Inside a bench pump, one piece holds the gear motor and carries the pump head in front of it. The datum is the motor's shaft axis at its mounting face.

1. Motor: 57 mm across, 115 mm long to the rear, 1.5 kg, 32 mm pilot, four M5 screws on a 44 mm circle at 45°.
2. Four posts with M4 studs stand forwards, 32 mm to each side and 13 mm above and below the axis. They carry the head.
3. The sheet floor lies 53.5 mm below the axis. M4 screws come up through it 18 mm to each side, 12 and 94 mm behind the datum.
4. Cooling air enters through floor slots 40 mm wide, from 26 to 84 mm behind the datum; keep them open.
5. Loads: 1.5 N m about the axis, both ways, and 58 N downwards 79 mm in front of the datum.
6. 2,000 a year, with no money for a casting die.

Without a casting die, an L of bent sheet is the plain answer: S235, 4.76 mm thick, cut by laser, bent once and zinc plated. That thickness gives the M4 threads more than one diameter of length, so posts and floor screws need no nuts.

The upright is 78 mm wide, which leaves metal outside the posts. It has a 32.24 mm pilot bore and 5.5 mm holes for the motor screws. The foot runs back under the motor to reach the rear floor screws.

A 44 x 64 mm window in the foot keeps the air slots open and leaves 34 mm of steel beside it. That is the section to check: 58 N x 100 mm over 128 mm³ gives at most 45 MPa, far below the steel's 235. The inner bend radius equals the thickness, so the sheet isn't bent too sharply.

The part in CadQuery (millimetres):

```python
"""Motor bracket. Origin: the motor's face; z towards the head."""

from math import cos, radians, sin
import cadquery as cq

FOOT_H = 5
AXIS_Z = 60
PLATE_SCREWS = [(x, y) for y in (-13, 13) for x in (-32, 32)]
MOTOR_PILOT = 32
MOTOR_SCREWS = [(22 * cos(radians(a)), 22 * sin(radians(a))) for a in range(45, 360, 90)]  # M5
BRACKET_T, BRACKET_HALF, BRACKET_TOP, BRACKET_FOOT, FOOT_WINDOW = 4.76, 39, 30, 106, (44, 64)
FOOT_SCREWS = [(x, z) for x in (-18, 18) for z in (-12, -94)]
WINDOW_Z = (FOOT_SCREWS[0][1] + FOOT_SCREWS[1][1]) / 2
SHEET = 1.52  # chassis
FLOOR_Z = FOOT_H + SHEET

t, low = BRACKET_T, FLOOR_Z - AXIS_Z

# The bent sheet, seen from the side
bracket = (
    cq.Workplane("YZ")
    .moveTo(BRACKET_TOP, 0)
    .lineTo(low + 2 * t, 0)
    .tangentArcPoint((-t, -t))  # the inner radius is one thickness
    .lineTo(low + t, t - BRACKET_FOOT)
    .lineTo(low, t - BRACKET_FOOT)
    .lineTo(low, -t)
    .tangentArcPoint((2 * t, 2 * t))
    .lineTo(BRACKET_TOP, t)
    .close()
    .extrude(BRACKET_HALF, both=True)
    .edges("|Z and >Y")
    .fillet(10)
)

# The upright's holes, about the motor's axis: plain for the motor, tapped for the posts
bracket = (
    bracket.copyWorkplane(cq.Workplane("XY"))
    .circle(MOTOR_PILOT / 2 + 0.12)
    .pushPoints(MOTOR_SCREWS)
    .circle(2.75)
    .pushPoints(PLATE_SCREWS)  # M4
    .circle(2)
    .cutBlind(t)
)

window = (
    cq.Sketch()
    .rect(*FOOT_WINDOW)
    .vertices()
    .fillet(3)
    .reset()
    .moved(cq.Location((0, WINDOW_Z, 0)))
)
bracket = (
    bracket.copyWorkplane(cq.Workplane("XZ", origin=(0, low, 0)))
    .placeSketch(window)  # over the air inlet
    .cutBlind(-t)
    .pushPoints(FOOT_SCREWS)  # M4
    .circle(2)
    .cutBlind(-t)
)

result = bracket
```
